This is the body of a belt-driven steering pump on a car engine, 20,000 a year, with oil at up to 95 bar and 120 °C. Measured back from its front face, it holds a 35 x 7 mm shaft seal at 0.5 mm, a 20 mm bush from 11 to 36, and from 47 a round pump stack, 68 mm across and 37 deep, on 4 mm dowels at 25 mm radius, upper right and lower left (45°); a 2.5 mm retaining ring behind the stack takes 24 kN. Four vertical M8 bolts clamp 46 mm, at 24.5 (64 to each side) and 83.5 (43 to each side); a 16 mm spool lies across at 24, 48 above the shaft, between M22 x 1.5 screwed ends seated 83 apart; and a 19 mm suction spigot enters at 55.5, 81.5 up and 12 left, leaning 25 degrees rearward.

The retaining ring's 24 kN settles the material. Its 71 mm groove in the 68 mm cavity bears on 327 mm2 with 73 MPa, too near as-cast A356 aluminium's yield of about 90, so I choose T6. The outer wall round the spool is over 9 mm thick, which suits a gravity die better than a pressure die.

The die parts on the shaft's middle plane and opens along the valve barrel, so the barrel thins from 19.5 mm radius in the middle to 17.5 at its ends. Outside the groove 4.5 mm of wall remains, but only 2.5 mm beside the two rear bolt holes, whose near sides lie 38 mm from the shaft's axis. The groove's front edge has a 20 degree lead-in, so that a seal on the stack can pass it.

Oil ways are drilled or milled straight in through the open mouths: 12 mm for suction, 8.5 mm from the cavity's floor to the spool. The bolt bosses are 20.6 mm across with 10 mm holes, which gives the bolts 2 mm of play.

CAD program (FreeCAD, mm):

```python
"""Housing."""

import FreeCAD as App
import Part
from FreeCAD import Vector
from math import cos, radians, sin, tan

LENGTH, BODY_R, DOME_R, NOSE_R, NOSE_H, RELIEF_R = 93, 40, 34, 23.5, 2.5, 22.5
STOCK, DRAFT, LEAD = 1, 2, 0.7
LUGS = [(64, 24.5), (43, 83.5)]  # M8 mounting bolts
LUG_R, LUG_Z, LUG_STOCK, COLLAR, WAIST, BOLT_D, SPOT_D = 10.3, 23, 1.5, 10, 1.2, 10, 24
VALVE_Y, VALVE_Z, BARREL_X, BARREL_R = 24, 48, 43, 17.5
INLET_X, INLET_Y, INLET_Z, INLET_LEAN, BOSS_R, BOSS_CORNER = -12, 55.5, 81.5, 25, 14, 2.5
BODY = [(0, -STOCK), (NOSE_R, -STOCK), (NOSE_R + 0.2, 4.8, 1.5), (DOME_R - 0.5, 6.5, 7), (DOME_R + 0.5, 39, 4), (BODY_R, 43, 4), (BODY_R, LENGTH + 10), (0, LENGTH + 10)]
TOWER_PLAN, TOWER_Z, ROOF_R, ROOF_FALL = [(-28.5, 24), (14, 24), (16, 99), (-18, 99), (-31, 73, 14), (-31, 58, 8), (-28.5, 54, 4)], 64, 150, 4
GUSSET = [(5.5, 47), (1.8, 28), (1.8, 17, 1.5), (35, 6), (35, 47)]
GUSSET_END, GUSSET_X = [(7.7, 47), (8.8, 41), (9.6, 38.5, 1.5), (33.5, 33.5), (33.5, 47)], 41
PAD = [(13, 16), (9.5, 21.5, 3), (13.5, 28.5, 3), (0, 33, 25)]  # half of the faced pad above the nose
SEAM, SEAM_W = [(8, 56), (5.9, 56), (4, 49.5, 15), (4.7, 44), (2.3, 32), (8, 32)], 0.6  # what trimming leaves of the parting line
BLOCK, BLOCK_X = [(5.6, 46), (5.6, 79.5, 13), (53, 79.5, 5), (38, 46)], 25
RIB, RIB_RUN = [(28, 0), (57, -1.5, 2.5), (57, -16, 2.5), (28, -17.5)], (-11, 55, 0)
WAISTS, EJECTOR_D = [(88, 24), (70, 0.5)], 8
POCKET, POCKET_Y = [(-14, 42, 4), (9, 42, 4), (9, 55, 4), (-14, 55, 4)], 66  # cored from the rear
SEAL_D = 35
SEAL_DEPTH = 7.5
SEAL_ROOM_D, SEAL_ROOM_Y = 28, 10
BUSH_D = 20
FLUTE_R = 11
FLUTE_Y = 41
CAVITY_D, FLOOR_Y, CHAMBER_R, CHAMBER_DEPTH = 68, 47, (15.5, 21.5), 14
CIRCLIP_GROOVE_D, CIRCLIP_GROOVE_W, CIRCLIP_T, MOUTH_LEAD = 71, 2.65, 2.5, 2  # DIN 472 68 x 2.5
GROOVE_LEAD, GROOVE_LEAD_ANGLE = 2.2, 20  # on the groove's front edge, which the cover's O-ring passes
SOCKET_D, SOCKET_DEPTH, INLET_D, INLET_DEPTH, INLET_BACK = 19, 14, 12, 45.5, 2.5
BYPASS_D, BYPASS_X, SUCTION_W, SUCTION_ENDS, SUCTION_FLOOR = 10, -7, 12, [(0, -0.5), (-6, 1)], 14
FEED_D, FEED_AT, SENSE_D, SENSE_SLANT, DRAIN_D = 8.5, (6, FLOOR_Y, 20), 3, 25, 3.5
RECESS_D, RECESS_DEPTH = 30, 1.5
VALVE_D, PORT_M, PITCH, PORT_THREAD, PORT_DEPTH, GLAND_D, GLAND_DEPTH = 16, 22, 1.5, 15.5, 18, 23, 3  # M22 x 1.5 ports, as deep as ISO 6149
SPIGOT_D = 17
SPIGOT_DEPTH = 24.5
PLATE_T = 9
PLATE_GAP = 0.05
RING_W = 15
COVER_T = 13
DWELL_AT = -45
DOWEL_D = 4
DOWEL_R = 25
DOWEL_DEPTH = 8
BOLTS = [(s * x, y) for x, y in LUGS for s in (-1, 1)]
PLATE_Y = FLOOR_Y + PLATE_GAP
RING_Y = PLATE_Y + PLATE_T
COVER_Y = RING_Y + RING_W
CIRCLIP_Y = COVER_Y + COVER_T
GROOVE_FRONT = CIRCLIP_Y + CIRCLIP_T - CIRCLIP_GROOVE_W
GROOVE_FLARE = GROOVE_LEAD * tan(radians(GROOVE_LEAD_ANGLE))
PORT_X = BARREL_X - RECESS_DEPTH
BORE_X = PORT_X - PORT_DEPTH
DOWELS = [(DOWEL_R * cos(radians(a)), DOWEL_R * sin(radians(a))) for a in (DWELL_AT, DWELL_AT + 180)]
X, Z = Vector(1, 0, 0), Vector(0, 0, 1)
XY, XZ, YZ = App.Rotation(), App.Rotation(X, 90), App.Rotation(Vector(1, 1, 1), 120)
INLET = App.Placement(Vector(INLET_X, INLET_Y, INLET_Z), App.Rotation(X, -INLET_LEAN))
AXIAL = App.Placement(Vector(), App.Rotation(X, -90))
SUCTION = App.Placement(Vector(BYPASS_X, VALVE_Y, VALVE_Z), App.Rotation(X, -90 - INLET_LEAN))
PORTS = [
    App.Placement(Vector(s * PORT_X, VALVE_Y, VALVE_Z), App.Rotation(Vector(0, 1, 0), Vector(0, 0, -s), Vector(-s, 0, 0), "ZXY"))
    for s in (-1, 1)
]


def line(a, b):
    return Part.LineSegment(a, b).toShape()


def arc(a, b, c):
    return Part.Arc(a, b, c).toShape()


def outline(points, turn=XZ, origin=Vector(), inset=0):
    """A closed wire through points; a third number rounds that corner."""
    corners = [Vector(p[0], p[1], 0) for p in points]
    bends = []
    for i, corner in enumerate(corners):
        back = (corners[i - 1] - corner).normalize()
        ahead = (corners[(i + 1) % len(corners)] - corner).normalize()
        inward = (back + ahead).normalize()
        half = back.getAngle(ahead) / 2
        corner = corner + inward * (inset / sin(half))
        if len(points[i]) > 2:
            r = points[i][2] - inset
            reach = r / tan(half)
            bends.append([corner + back * reach, corner + inward * (r / sin(half) - r), corner + ahead * reach])
        else:
            bends.append([corner])
    edges = []
    for i, bend in enumerate(bends):
        edges.append(line(bends[i - 1][-1], bend[0]))
        if len(bend) > 1:
            edges.append(arc(*bend))
    wire = Part.Wire(edges)
    wire.Placement = App.Placement(origin, turn)
    return wire


def tapered(points, turn, origin, height, draft):
    """A prism that narrows by its draft."""
    top = origin + turn.multVec(Vector(0, 0, height))
    inset = height * tan(radians(draft))
    return Part.makeLoft([outline(points, turn, origin), outline(points, turn, top, inset)], True, True)


def turned(points, place):
    """A round body about a placement's z axis, from (radius, height) points."""
    section = outline(points, place.Rotation * XZ, place.Base)
    return Part.Face(section).revolve(place.Base, place.Rotation.multVec(Z), 360)


def drilled(d, depth, start, along):
    """The room that a 118 degree drill leaves, to the depth of its tip."""
    place = App.Placement(start, App.Rotation(Z, along))
    return turned([(0, 0), (d / 2, 0), (d / 2, depth - 0.3 * d), (0, depth)], place)


def blended(body, other, r, wanted=lambda e: True):
    """Two bodies in one, with a fillet along the wanted edges where their faces meet."""
    old = Part.makeCompound(body.Edges + other.Edges)

    def is_new(e):
        return any(Part.Vertex(p).distToShape(old)[0] > 1e-4 for p in e.discretize(4)[1:3])

    whole = body.fuse(other)
    return whole.makeFillet(r, [e for e in whole.Edges if wanted(e) and is_new(e)])


def drillings():
    """Oil ways that are drilled through the housing's mouths: start, direction, diameter, depth."""
    ways = []
    outward = Vector(0, -sin(radians(30)), -cos(radians(30)))
    for port in PORTS:  # two drillings that meet lead the orifice's pressure to the spring
        inward = port.Rotation.multVec(Z)
        along = inward * cos(radians(SENSE_SLANT)) + outward * sin(radians(SENSE_SLANT))
        corner = port.Base + inward * PORT_DEPTH + outward * ((PORT_M - PITCH) / 2)
        ways.append((corner - along * 5, along, SENSE_D, 6.5 + BORE_X / cos(radians(SENSE_SLANT))))
    feed = Vector(0, -1, 1).normalize()  # floor chamber to the spool's nose
    ways.append((Vector(*FEED_AT) - feed * 6, feed, FEED_D, 41))
    start, end = Vector(-4, SEAL_ROOM_Y, 11.5), Vector(INLET_X, 40, 40)  # behind the seal to the suction way
    drain = (end - start).normalize()
    ways.append((start - drain * 3, drain, DRAIN_D, round((end - start).Length + 4)))
    return ways


def lug(x, y, less=0.0):
    """A bolt boss and its drafted web, so much thinner all round."""
    slope = tan(radians(DRAFT))
    r, high = LUG_R - less, LUG_Z + LUG_STOCK - less
    dx, dy = r * sin(radians(DRAFT)), r * cos(radians(DRAFT))
    root = dy + (x + dx - 15) * slope
    inner, outer = high + x * slope, high - 20 * slope
    sides = outline([(0, -inner), (x + 20, -outer), (x + 20, outer), (0, inner)], XZ, Vector(0, y + 50, 0))
    a, b, c, d, e = [
        Vector(px, py, -BODY_R)
        for px, py in [(15, y - root), (x + dx, y - dy), (x + r, y), (x + dx, y + dy), (15, y + root)]
    ]
    plan = Part.Wire([line(a, b), arc(b, c, d), line(d, e), line(e, a)])
    web = Part.Face(plan).extrude(Vector(0, 0, 2 * BODY_R)).common(Part.Face(sides).extrude(Vector(0, -100, 0)))
    rims = [edge for edge in web.Edges if abs(edge.CenterOfMass.z) > 1 and edge.CenterOfMass.x > 15.1]
    return web.makeFillet(2.5, rims)


def waist(x, y, wrap, run):
    """The shallow groove that runs round a boss between its collars, and fades out along the web."""
    high = LUG_Z - COLLAR
    w = radians(wrap)
    u, v = LUG_R * cos(w) - run * sin(w), LUG_R * sin(w) + run * cos(w)
    half = [(LUG_R * cos(w), LUG_R * sin(w)), (u, v)]
    for turn in (radians(22.5), radians(45)):
        half.append((u + 6 * (cos(w) - cos(w - turn)), v + 6 * (sin(w) - sin(w - turn))))
    low, top = [[Vector(x + a, y + s * b, 0) for a, b in half] for s in (-1, 1)]
    path = Part.Wire([
        arc(low[3], low[2], low[1]),
        line(low[1], low[0]),
        arc(low[0], Vector(x + LUG_R, y, 0), top[0]),
        line(top[0], top[1]),
        arc(top[1], top[2], top[3]),
    ])
    section = [(-WAIST, 1.5 - high, 1.5), (0.8, -1.5 - high), (0.8, high + 1.5), (-WAIST, high - 1.5, 1.5)]
    return path.makePipeShell([outline(section, XZ, Vector(x + LUG_R, y, 0))], True, False)


def rib():
    """Ties the two bosses of a side together; its blends run out just under their waists."""
    near, far = [lug(*at, WAIST + 0.2) for at in LUGS]
    tie = Part.Face(outline(RIB, XZ, Vector(0, 28, 0))).extrude(Vector(*RIB_RUN))
    return blended(near.fuse(far), tie, 3)


def tower():
    """The raised back that carries the inlet boss and covers the suction way."""
    roof = Part.makeCylinder(ROOF_R, 220, Vector(0, 0, -110))
    roof.rotate(Vector(), X, 90 - ROOF_FALL)
    roof.translate(Vector(0, 50, TOWER_Z - ROOF_R))
    body = Part.Face(outline(TOWER_PLAN, XY)).extrude(Vector(0, 0, 2 * BODY_R)).common(roof)
    top = max(body.Faces, key=lambda f: f.CenterOfMass.z)
    return body.makeFillet(5, [e for e in top.Edges if VALVE_Y + 1 < e.discretize(3)[1].y < LENGTH + 5])


def barrel():
    """The valve's barrel, and the gusset that ties it to the nose."""
    end = BARREL_X + STOCK
    along = App.Rotation(Vector(0, -1, -3), Vector(0, 3, -1), X, "ZXY")
    body = turned([(0, -end), (BARREL_R, -end), (BARREL_R + 2, 0), (BARREL_R, end), (0, end)],
                  App.Placement(Vector(0, VALVE_Y, VALVE_Z), along))
    sections = [outline(GUSSET_END if x else GUSSET, YZ, Vector(x, 0, 0)) for x in (-GUSSET_X, 0, GUSSET_X)]
    return body.fuse(Part.makeLoft(sections, True, True))


def inlet_boss():
    """Round toward the near die half, and drawn out straight to the parting line."""
    flare, slope = radians(5), tan(radians(DRAFT))
    end = BOSS_CORNER - INLET_X
    sections = []
    for height, r in ((2 * STOCK, BOSS_R), (-32, BOSS_R + 1)):
        half = r / cos(flare) + end * tan(flare)
        corners = [(-r / sin(flare), 0, r), (end, -half, BOSS_CORNER), (end, half, BOSS_CORNER)]
        sections.append(outline(corners, INLET.Rotation, INLET.multVec(Vector(0, 0, height))))
    gable = outline(
        [(-60, -60), (60, -60), (60, -60 * slope), (0, 0), (-60, -60 * slope)],
        INLET.Rotation * XZ, INLET.multVec(Vector(-INLET_X, 50, LUG_STOCK + 0.2)),
    )
    gable = Part.Face(gable).extrude(INLET.Rotation.multVec(Vector(0, -100, 0)))
    return Part.makeLoft(sections, True, True).common(gable)


def block():
    """The pad on the outlet side of the barrel."""
    body = tapered(BLOCK, YZ, Vector(), BLOCK_X, DRAFT)
    rim = [e for e in body.Edges if e.CenterOfMass.x > BLOCK_X - 0.01 and e.CenterOfMass.z > VALVE_Z]
    return body.makeFillet(3, rim)


def pair(shape):
    return Part.makeCompound([shape, shape.mirror(Vector(), X)])


def make_casting():
    """The housing as it leaves the gravity die, but for the bores that are cored small."""
    upright = App.Rotation(Vector(0, 0, -1), Vector(-1, 0, 0), Vector(0, 1, 0), "ZXY")
    part = turned(BODY, App.Placement(Vector(), upright))
    for at, run in zip(LUGS, WAISTS):
        part = blended(part, pair(lug(*at)), 3)
        part = part.cut(pair(waist(*at, *run)))
    part = part.fuse(pair(rib()))
    part = blended(part, tower(), 2.5)
    part = blended(part, barrel(), 2.5, lambda e: min(p.z for p in e.discretize(20)) > 29 and e.discretize(3)[1].y > GUSSET[-1][0] + 0.2)
    part = blended(part, inlet_boss(), 2.5)
    part = part.fuse(block())
    pad = PAD + [(-x, *rest) for x, *rest in PAD[-2::-1]]
    part = part.fuse(Part.Face(outline(pad, XZ, Vector(0, NOSE_H - STOCK, 0))).extrude(Vector(0, 3 * NOSE_H, 0)))
    part = part.fuse(Part.Face(outline(SEAM, YZ, Vector(-SEAM_W / 2, 0, 0))).extrude(Vector(SEAM_W, 0, 0)))
    for s in (1, -1):  # ejector pads
        foot = Vector(s * (LUGS[1][0] + LUG_R - WAIST - 3), LUGS[1][1], 0)
        part = part.fuse(Part.makeCone(EJECTOR_D / 2 + 0.5, EJECTOR_D / 2 - 0.5, 3.2, foot, Vector(s, 0, 0)))
    return part.cut(Part.makeBox(300, 50, 300, Vector(-150, LENGTH, -150)))


def cored():
    """The delivery chamber in the cavity's floor and the pocket in the back, both left as cast."""
    (inner, outer), low = CHAMBER_R, FLOOR_Y - CHAMBER_DEPTH
    chamber = turned([(inner - 0.2, FLOOR_Y + 2), (inner + 0.8, low, 1.5), (outer - 0.8, low, 1.5), (outer + 0.2, FLOOR_Y + 2)], AXIAL)
    return Part.makeCompound([chamber, tapered(POCKET, XZ, Vector(0, LENGTH, 0), LENGTH - POCKET_Y, 3)])


seal, bush, cavity, groove = SEAL_D / 2, BUSH_D / 2, CAVITY_D / 2, CIRCLIP_GROOVE_D / 2
groove_y = CIRCLIP_Y + CIRCLIP_T
gland, thread, valve, spigot = GLAND_D / 2, PORT_M / 2, VALVE_D / 2, SPIGOT_D / 2

part = make_casting().cut(cored())

# nose, pulley relief, seal seat, bush seat, cavity and circlip groove
part = part.cut(turned([
    (0, -5), (BODY_R, -5), (BODY_R, NOSE_H), (RELIEF_R, NOSE_H), (RELIEF_R, LEAD), (RELIEF_R - LEAD, 0), (seal + 0.4, 0), (seal, LEAD), (seal, SEAL_DEPTH),
    (SEAL_ROOM_D / 2, SEAL_DEPTH), (SEAL_ROOM_D / 2, SEAL_ROOM_Y), (bush + 0.4, SEAL_ROOM_Y), (bush, SEAL_ROOM_Y + LEAD),
    (bush, FLOOR_Y - LEAD), (bush + 0.4, FLOOR_Y), (cavity, FLOOR_Y), (cavity, GROOVE_FRONT - GROOVE_LEAD), (cavity + GROOVE_FLARE, GROOVE_FRONT), (groove, GROOVE_FRONT),
    (groove, groove_y), (cavity, groove_y), (cavity, LENGTH - MOUTH_LEAD), (cavity + MOUTH_LEAD * tan(radians(30)), LENGTH), (0, LENGTH),
], AXIAL))

for at in DOWELS:
    part = part.cut(drilled(DOWEL_D, DOWEL_DEPTH + 2, AXIAL.multVec(Vector(*at, FLOOR_Y)), Vector(0, -1, 0)))

# a flute along the bush's seat leads the rotor's leakage to the drain
flute = AXIAL.multVec(Vector(0, FLUTE_R, SEAL_ROOM_Y - 1))
part = part.cut(drilled(DRAIN_D, FLUTE_Y - SEAL_ROOM_Y + 1, flute, Vector(0, 1, 0)))

for x, y in BOLTS:
    part = part.cut(Part.makeCylinder(BOLT_D / 2, 2 * LUG_Z, Vector(x, y, -LUG_Z)))
    for z in (LUG_Z, -LUG_Z - 10):
        part = part.cut(Part.makeCylinder(SPOT_D / 2, 10, Vector(x, y, z)))

recessed = [(BARREL_R + 2, -RECESS_DEPTH), (RECESS_D / 2, -RECESS_DEPTH), (RECESS_D / 2, 0)]
# the outlet end is faced flush, for a spanner, and bored for the fitting's spigot
flush = [(BARREL_R + 2, 0)]
for port, face, bore, depth in (
    (PORTS[0], recessed, valve, PORT_X + BORE_X),
    (PORTS[1], flush, spigot, SPIGOT_DEPTH),
):
    part = part.cut(turned([
        (0, -5), (BARREL_R + 2, -5), *face, (gland + 0.4, 0), (gland, LEAD),
        (gland, GLAND_DEPTH), (thread, GLAND_DEPTH), (thread, PORT_THREAD), (thread - PITCH / 2, PORT_THREAD), (thread - PITCH / 2, PORT_DEPTH),
        (bore + 0.4, PORT_DEPTH), (bore, PORT_DEPTH + LEAD), (bore, depth), (0, depth),
    ], port))

socket = App.Placement(INLET.Base, App.Rotation(X, 180 - INLET_LEAN))
part = part.cut(turned([(0, -3), (22, -3), (22, 0), (SOCKET_D / 2, 0), (SOCKET_D / 2, SOCKET_DEPTH), (0, SOCKET_DEPTH)], socket))
# set back from the spool's bore
part = part.cut(drilled(INLET_D, INLET_DEPTH, socket.multVec(Vector(0, -INLET_BACK, 0)), socket.Rotation.multVec(Z)))

# the suction way, from the inlet to the gallery round the cam ring
a, b = [Vector(x, y, SUCTION_FLOOR) for x, y in SUCTION_ENDS]
tip = (b - a).normalize() * (SUCTION_W / 2)
side = Vector(-tip.y, tip.x, 0)
slot = Part.Wire([
    arc(a + side, a - tip, a - side),
    line(a - side, b - side),
    arc(b - side, b + tip, b + side),
    line(b + side, a + side),
])
slot.Placement = SUCTION
down = SUCTION.Rotation.multVec(Z)
part = part.cut(Part.Face(slot).extrude(down * (LENGTH - FLOOR_Y)))
# the bypass, whose jet drives the oil down it
part = part.cut(Part.makeCylinder(BYPASS_D / 2, 2 * SUCTION_FLOOR, SUCTION.Base, down))

for start, along, d, depth in drillings():
    part = part.cut(drilled(d, depth, start, along))

result = part
Part.show(result)
```
